The hull of a saucer-shaped aircraft is a flattened ellipsoid, 2,400 mm in radius and 366 mm in half height, built as six 60° wedges. This piece covers the inner part of a wedge's upper side.

Positions run from the craft's centre, along the wedge's centre line:
- The inner edge lies over an upright wall at 695 mm, under a deck that reaches out to 850 mm.
- The next skin begins at 1,334 mm, and a strap behind the joint backs both.
- A round duct lies on each side, its axis at 1,540 mm and 30° off the centre line. Its lip offers a glue land from 685 to 703 mm radius, centred 12 mm farther out, at 1,552 mm.
- Stay 62 mm clear of the wedge's side planes, where frame posts stand.
- On one wedge a 100 kg person steps here, over three ribs with 51 mm gaps. They carry only the middle 126 mm.

Exposed edges must be safe to touch. The craft lives outdoors, and 120 skins are needed a year.

The surface curves both ways, so flat or rolled sheet cannot follow it. I press it from 0.76 mm 5052-H32, a ductile alloy that stands up to weather, then trim the outline.

The skin is 660 mm wide at the wall, widens to 762 mm at 784 mm from the centre and narrows to 182 mm between the ducts, where it meets the next skin. That joint is therefore short. The two curved sides end on the 685 mm circles and use the full 18 mm of each glue land. The straight sides keep the 62 mm from the wedge's planes.

Thin sheet is acceptable underfoot on the middle 126 mm, because the ribs there leave only 51 mm unsupported, less than the width of a shoe. A heel may still dent it, which needs a trial. Beside the ribs the skin hangs free for 213 mm on each side at the deck's edge, and a foot there can buckle it. Plain paint would neither show the way nor give grip in the wet. That wedge's skin is white, so I have a strip of black non-slip deck paint laid over its middle 126 mm, from the deck's edge to the joint. The strip keeps feet on the ribs only if people heed it; it doesn't stiffen the sheet beside them. I ask the next skin's designer to carry it on at the same width to 2,100 mm from the centre, where the middle rib ends.

Edges along the ducts are chamfered by 0.2 mm and the short exposed ones rounded by 0.3 mm. Paint finishes the skin.

The part in FreeCAD (millimetres):

```python
"""Root skin."""

import math
import FreeCAD as App
import Part
from FreeCAD import Vector

SKIN = 0.76
BOND = 0.1  # glue line
EDGE_BREAK, EDGE_ROUND = 0.2, 0.3  # brushed onto the cut edges of large panels where a hand can meet them
HULL_R, HULL_H = 2400, 366
SECTOR = 60
DUCT_AT, THROAT_R, LIP_R = 1540, 605, 100
MOUTH_AT = DUCT_AT + 12
MOUTH_R = 685
NECK = 1334  # each skin is spliced between the ducts so that its blank fits the sheet
POST_AT = 750
POST_WIDE = 101.6
RAIL = 38.1
COS, SIN = math.cos(math.radians(SECTOR / 2)), math.sin(math.radians(SECTOR / 2))
RAIL_AT = POST_AT * COS + POST_WIDE / 2 * SIN
RAIL_OUT = RAIL_AT + RAIL / 2
RIVET_HEAD = 1.5
ROOT_X, WELL = RAIL_OUT + RIVET_HEAD, 62  # face of the upright wall; the room left beside each of the wedge's side planes for the frame posts
SIDES = (1, -1)
ORIGIN, UP = Vector(0, 0, 0), Vector(0, 0, 1)


def polar(radius, degrees):
    return Vector(radius * math.cos(math.radians(degrees)), radius * math.sin(math.radians(degrees)), 0)


def plan_distance(edge, centre):
    """How far the middle of an edge is from this centre, seen from above."""
    middle = edge.valueAt((edge.FirstParameter + edge.LastParameter) / 2)
    return math.hypot(middle.x - centre.x, middle.y - centre.y)


def lens_section(inset):
    """The upper half of the hull's radial section, this far under its outer face."""
    turns = [math.radians(a) for a in range(0, 79, 3)]
    normals = [Vector(HULL_H * math.cos(a), 0, HULL_R * math.sin(a)).normalize() for a in turns]
    points = [Vector(HULL_R * math.cos(a), 0, HULL_H * math.sin(a)) - n * inset for a, n in zip(turns, normals)]
    ends = [Vector(-HULL_R * math.sin(a), 0, HULL_H * math.cos(a)) for a in (turns[0], turns[-1])]
    curve = Part.BSplineCurve()
    curve.interpolate(Points=points, Parameters=turns, InitialTangent=ends[0], FinalTangent=ends[1])
    lines = Part.makePolygon([points[-1], Vector(points[-1].x, 0, 0), points[0]])
    return Part.Face(Part.Wire([curve.toShape()] + lines.Edges))


def hull(inset):
    """The upper half of the hull round one wedge, this far under its outer face, with the ducts and their rounded lips."""
    throat = THROAT_R - SKIN - BOND + inset
    section = lens_section(inset)
    section.rotate(ORIGIN, UP, -SECTOR - 5)
    body = section.revolve(ORIGIN, UP, 2 * SECTOR + 10)
    for bearing in (-SECTOR / 2, SECTOR / 2):
        centre = polar(DUCT_AT, bearing)
        duct = Part.makeCylinder(throat, 3 * HULL_H, centre - UP * (1.5 * HULL_H))
        duct.rotate(centre, UP, bearing + (90 if bearing > 0 else -90))
        body = body.cut(duct)
        lip = [e for e in body.Edges if isinstance(e.Curve, Part.BSplineCurve) and abs(plan_distance(e, centre) - throat) < 0.1]
        body = body.makeFillet(LIP_R - inset, lip)
    return body


def wedge_plan(start, end, margin):
    """A wedge seen from above, from start to end along its centre line and this margin off the seams, less the duct mouths."""
    corners = [Vector(x, s * (x * SIN - margin) / COS, 0) for x, s in ((start, -1), (end, -1), (end, 1), (start, 1))]
    plan = Part.Face(Part.makePolygon(corners + corners[:1]))
    for s in SIDES:
        mouth = Part.makeCircle(MOUTH_R, polar(MOUTH_AT, s * SECTOR / 2))
        plan = plan.cut(Part.Face(Part.Wire([mouth])))
    return max(plan.Faces, key=lambda f: f.Area)


ROOT_PLAN = (ROOT_X, NECK - BOND, WELL)


def looks_up(face):
    u0, u1, v0, v1 = face.ParameterRange
    return face.normalAt((u0 + u1) / 2, (v0 + v1) / 2).z > 0


def trimmed_edges(pressing):
    """The edges round the upper side of a pressing."""
    side = [f for f in pressing.Faces if f.Area > SKIN * f.OuterWire.Length and looks_up(f)]
    edges = [e for f in side for e in f.OuterWire.Edges]
    return [e for e in edges if sum(e.isSame(other) for other in edges) == 1]


def at_mouth(edge):
    return any(abs(plan_distance(edge, polar(MOUTH_AT, s * SECTOR / 2)) - MOUTH_R) < BOND for s in SIDES)


def at_seam(edge):
    """The straight sides and the joint with the next skin are the short edges; the long ones lie on the ducts' lips or under the deck."""
    return edge.Length < HULL_H


def pressed_skin(plan):
    skin = wedge_plan(*plan).extrude(UP * HULL_H)
    skin = skin.common(hull(0)).cut(hull(SKIN))
    skin = skin.makeChamfer(EDGE_BREAK, [e for e in trimmed_edges(skin) if at_mouth(e)])
    return skin.makeFillet(EDGE_ROUND, [e for e in trimmed_edges(skin) if at_seam(e)])


result = pressed_skin(ROOT_PLAN)  # where a person steps, black non-slip paint covers the middle 126, from the deck's edge at 850 to the joint
Part.show(result)
```
